Four battery leads of a 24 V combat robot join here and leave as one heavy cable, carrying 400 A through a fight and 730 A for half a second. The joint lies in an insulating block, in a room 56 mm long and 68 mm wide, and its top must be 6 mm above the room's floor. From the left end of the room, the battery lugs, 11 mm wide with M6 screws, stand at 8, 21, 34 and 47 mm; the heavy lug, 16 mm wide with an M8 screw, stands at 28 mm in a row 16 mm nearer the front and 12 mm from the room's front wall, and two M5 screws in that front row, at 10 and 46 mm, hold the piece down with nothing standing above its face. One is needed, and it must stay tight under hard knocks.

Copper suits a joint that carries 400 A: brass conducts only about a quarter as well, and aluminium forms an oxide under the lugs. The piece is sawn from 30 × 6 mm bar, then drilled and tapped, which is all that one piece deserves.

It is 54 mm long, so it has 1 mm of play at each end of its room. Its thinnest section, through a fixing hole and the lug hole behind it, keeps about 104 of the bar's 180 mm². Even if all the current ran along the bar, 400 A would be 3.8 A/mm² there. In fact it mostly crosses the short way, from the rear row to the front.

The lug holes are tapped straight into the bar, so there are no loose nuts to shake off. The lug screws could still back out by themselves, so they are set with thread lock. The 6 mm of thickness gives M6 six turns of thread and M8 nearly five. The two fixing screws are countersunk, so nothing of them stands above the face.

The model, in build123d:

```python
"""Plus bar.

x runs to the right from the robot's middle, and the room's left end is at x = 36.
y runs to the rear from the middle of the bar's width, and z runs up from the middle
of its thickness, so the room's floor is at z = -3.
"""

from build123d import *

BUS_W = 30
BUS_T = 6
BUS_Y = 412
BARS = {"Minus bar": (-119, -27), "Live bar": (-17, 27), "Plus bar": (37, 91)}  # from left to right
LUG_PITCH, FUSE_PITCH, FRONT_ROW_Y, LUG_ROW_Y = 13, 14, BUS_Y - 7, BUS_Y + 9
MINUS_LUGS, PLUS_LUGS = [-112 + LUG_PITCH * k for k in range(7)], [44 + LUG_PITCH * k for k in range(4)]
FUSE_X, HEAVY_LUG_X, BOARD_LUG_X = [-9 + FUSE_PITCH * k for k in range(3)], (5, 64), MINUS_LUGS[0]
BUS_FIXINGS = {"Minus bar": (-96, -40), "Live bar": (-10, 20), "Plus bar": (46, 82)}
PITCH = {3: 0.5, 4: 0.7, 5: 0.8, 6: 1, 8: 1.25, 10: 1.5, 12: 1.75, 14: 2}
TAP_DRILL = {3: 2.5, 4: 3.3, 5: 4.2, 6: 5, 8: 6.8, 10: 8.5, 12: 10.2, 14: 12}
CLEAR = {3: 3.4, 4: 4.5, 5: 5.5, 6: 6.6, 8: 9, 10: 11, 12: 13.5}
BASE = (Align.CENTER, Align.CENTER, Align.MIN)
DOWN = (0, 0, -1)


def plain(at, along, d, depth):
    return dict(at=at, along=along, d=d, depth=depth)


def sunk(at, along, size, depth):
    """For an ISO 10642 head."""
    return dict(plain(at, along, CLEAR[size], depth), countersink=round(2.24 * size, 2))


def tapped(at, along, size, thread):
    return dict(plain(at, along, TAP_DRILL[size], thread + 3 * PITCH[size]), tap=size, tap_depth=thread)


def drill(holes):
    """Cuts a table of holes from the part being built."""
    for hole in holes:
        with Locations(Plane(origin=hole["at"], z_dir=hole["along"])):
            Cylinder(hole.get("ream", hole["d"]) / 2, hole["depth"], align=BASE, mode=Mode.SUBTRACT)
            if "tap" in hole:
                Cylinder(hole["tap"] / 2, hole["tap_depth"], align=BASE, mode=Mode.SUBTRACT)
            if "countersink" in hole:
                Cone(hole["countersink"] / 2, hole["d"] / 2, (hole["countersink"] - hole["d"]) / 2, align=BASE, mode=Mode.SUBTRACT)


def outline(points, radius=0):
    with BuildSketch(mode=Mode.PRIVATE) as sketch:
        with BuildLine():
            Polyline(*points, close=True)
        make_face()
        if radius:
            fillet(sketch.vertices(), radius)
    return sketch.sketch


def window(x0, y0, x1, y1, radius):
    return outline([(x0, y0), (x1, y0), (x1, y1), (x0, y1)], radius)


TERMINALS = ([(x, LUG_ROW_Y, 6) for x in MINUS_LUGS + FUSE_X + PLUS_LUGS] + [(BOARD_LUG_X, FRONT_ROW_Y, 6)] + [(x, FRONT_ROW_Y, 8) for x in HEAVY_LUG_X])


def bus_holes(name):
    start, end = BARS[name]
    return ([tapped((x, y - BUS_Y, BUS_T / 2), DOWN, size, BUS_T) for x, y, size in TERMINALS if start < x < end]
            + [sunk((x, FRONT_ROW_Y - BUS_Y, BUS_T / 2), DOWN, 5, BUS_T) for x in BUS_FIXINGS[name]])


name = "Plus bar"

with BuildPart() as bar:
    extrude(window(BARS[name][0], -BUS_W / 2, BARS[name][1], BUS_W / 2, 0), amount=BUS_T / 2, both=True)
    drill(bus_holes(name))

result = bar.part
```
